Each of these brackets, 800 a year, holds an upright proximity switch with a 6.5 mm barrel against the front wall of a gripper, and a mechanic must be able to slide and lock it with one key. With the cover plate's top as height datum, the wall has a level track 6.4 mm wide and 0.6 mm deep, centred 8.4 mm up, with M3 threads 4 mm apart along it and 9 mm deep. A steel target passes beneath, its top at 2.4 mm and its end 6.2 mm out from the wall, and must cross the switch's axis.

One screw should do both jobs. The upright 6.5 mm bore is opened by a 0.5 mm slit that runs to the bracket's end, parallel to the wall. The M3 screw crosses the slit on its way into the wall, so tightening it clamps the switch and fixes the bracket together.

The screw's slot is 4.9 mm long between centres. A fitted barrel blocks part of it and leaves about 3.65 mm, a little less than the 4 mm thread pitch, so small gaps in the setting range remain.

A tongue 6.3 mm wide and 0.5 mm high in the track keeps the bracket level. With a height of 7.5 mm it ends 2.2 mm above the target, and the bore's axis lies 4.3 mm from the wall.

Only 1.05 mm is left beside the bore and 0.95 mm at its closed end, which flexes at each clamping. Hence 7075-T6, milled from bar, slit last and anodised.

The model, in OpenSCAD:

```openscad
// Sensor bracket: the origin is on the wall's face, abreast of the switch's axis and at mid height, 8.4 mm above the cover plate's top; Z is up and the wall lies toward +Y.

$fn = 96;
eps = 0.01;

TRACK_W = 6.4;
TRACK_DEPTH = 0.6;
BRACKET_L = 15;
BRACKET_W = 8.6;
BRACKET_H = 7.5;
BRACKET_NOSE = 4.2;
TONGUE_W = TRACK_W - 0.1;
TONGUE_H = TRACK_DEPTH - 0.1;
SENSOR_D = 6.5;
SLIT_W = 0.5;
// screw slot, between the centres of its ends
ADJUST_W = 3.2;
ADJUST_FROM = 3.5;
ADJUST_TO = 8.4;

module body() {
    translate([-BRACKET_NOSE, 0, 0])
        rotate([90, 0, 90])
            linear_extrude(BRACKET_L) {
                translate([-BRACKET_W, -BRACKET_H / 2])
                    square([BRACKET_W, BRACKET_H]);
                translate([-eps, -TONGUE_W / 2])
                    square([TONGUE_H + eps, TONGUE_W]);
            }
}

// Clamp bore and its slit
module clamp_bore() {
    translate([0, -BRACKET_W / 2, 0])
        linear_extrude(BRACKET_H + 2 * eps, center = true) {
            circle(d = SENSOR_D);
            translate([0, -SLIT_W / 2])
                square([BRACKET_L, SLIT_W]);
        }
}

// Screw slot
module screw_slot() {
    rotate([90, 0, 0])
        linear_extrude(2 * (BRACKET_W + eps), center = true)
            hull()
                for (x = [ADJUST_FROM, ADJUST_TO])
                    translate([x, 0])
                        circle(d = ADJUST_W);
}

difference() {
    body();
    clamp_bore();
    screw_slot();
}
```
